Lying on top of four clamped rotor arms, this plate forms the floor of a quadcopter's electronics bay and runs back to the tail. From the centre between the rotors it holds eight M3 press nuts with 4.2 mm shanks, 0.9 mm long: four on a 30.5 mm square for the circuit boards, and four at 30.5 mm ahead/behind and 34 mm to each side, which take about 90 N each from below. M3 screws also pass at 26 and 14.7 mm, and at 102.5 mm behind and 8 mm to each side, into posts that carry the deck above. A video transmitter, 30 mm square with M2 holes on a 25.5 mm square, sits 63 mm behind the centre. Live solder joints hang about 3 mm above the floor. We need 2,000 a year.

With live joints just above it, the floor should insulate. I use 2 mm phenolic laminate, routed to outline with all its holes in the same job.

The nuts press in from the top, so the screws draw their flanges down onto the plate instead of pushing them out. The 2 mm thickness covers the 0.9 mm shanks, and no nut reaches the arm below. Four lobes spread the arm load round the outer nuts.

Forward of the front lobes there is nothing to carry, so the plate ends there. Aft it continues as a tongue, about 39 mm wide behind the lobes and narrowing towards the tail posts, which covers the whole transmitter. The posts tie its end to the deck, so it doesn't work as a free cantilever. A 14 mm hole under the boards removes a little mass where no screw needs material.

CAD program (FreeCAD, mm):

```python
"""Middle plate."""

import math
import FreeCAD as App
import Part
from FreeCAD import Vector

SIDES = (1, -1)
QUADRANTS = ((1, 1), (-1, 1), (1, -1), (-1, -1))  # rotors 1 to 4: rear right, front right, rear left, front left
M2_CLEAR, M3_CLEAR = 2.2, 3.2
PRESS_NUT_SHANK = 4.2
PLATE_T = 2
MIDDLE_POST = (26, 14.7)
TAIL_POST = (102.5, 8)
STACK_PITCH = 30.5  # standard flight stack pattern
STACK_POST = (STACK_PITCH / 2, STACK_PITCH / 2)
ARM_BOLT = (30.5, 34)
CORNER_R = 2
FRONT_LOBE = [(-32.5, 24), (-48, 42.5, 3), (-27.3, 42.5, 3), (-10, 23, 8)]
REAR_LOBE = [(10, 23, 8), (25.6, 40.5, 3), (46.3, 40.5, 3), (33, 24.5)]
TAIL_EDGE = [(93, 17.3, 6), (106.5, 10.5, 4)]
MIDDLE_OUTLINE = [*FRONT_LOBE, *REAR_LOBE, (38, 19.5), *TAIL_EDGE]
LIGHTENING_D = 14  # under the stack
VTX_X = 63
VTX_PITCH = 25.5


def outline(corners, radius):
    """A polygon with round corners; a corner (x, y, r) has a radius of its own."""
    points, arcs = [Vector(c[0], c[1], 0) for c in corners], []
    for k, corner in enumerate(corners):
        here, r = points[k], corner[2] if len(corner) > 2 else radius
        back = (points[k - 1] - here).normalize()
        on = (points[(k + 1) % len(points)] - here).normalize()
        half = back.getAngle(on) / 2
        start = here + back * (r / math.tan(half))
        middle = here + (back + on).normalize() * (r / math.sin(half) - r)
        end = here + on * (r / math.tan(half))
        arcs.append((start, middle, end))
    edges = []
    for k, (start, middle, end) in enumerate(arcs):
        edges.append(Part.LineSegment(arcs[k - 1][2], start).toShape())
        edges.append(Part.Arc(start, middle, end).toShape())
    return Part.Face(Part.Wire(edges))


def flipped(corners):
    return [(x, -y, *r) for x, y, *r in reversed(corners)]


def whole(half):
    return [*half, *flipped([c for c in half if c[1]])]


def pair(place):
    return [(place[0], s * place[1]) for s in SIDES]


def four(place):
    return [(sx * place[0], sy * place[1]) for sx, sy in QUADRANTS]


def holes(diameter, places):
    return [Part.makeCylinder(diameter / 2, PLATE_T + 2, Vector(x, y, -1)) for x, y in places]


plate = outline(whole(MIDDLE_OUTLINE), CORNER_R).extrude(Vector(0, 0, PLATE_T))
vtx_holes = [(VTX_X + x, y) for x, y in four((VTX_PITCH / 2, VTX_PITCH / 2))]
plate = plate.cut([
    *holes(LIGHTENING_D, [(0, 0)]),
    *holes(PRESS_NUT_SHANK, four(STACK_POST) + four(ARM_BOLT)),
    *holes(M3_CLEAR, four(MIDDLE_POST) + pair(TAIL_POST)),
    *holes(M2_CLEAR, vtx_holes),
])

result = plate
Part.show(result)
```
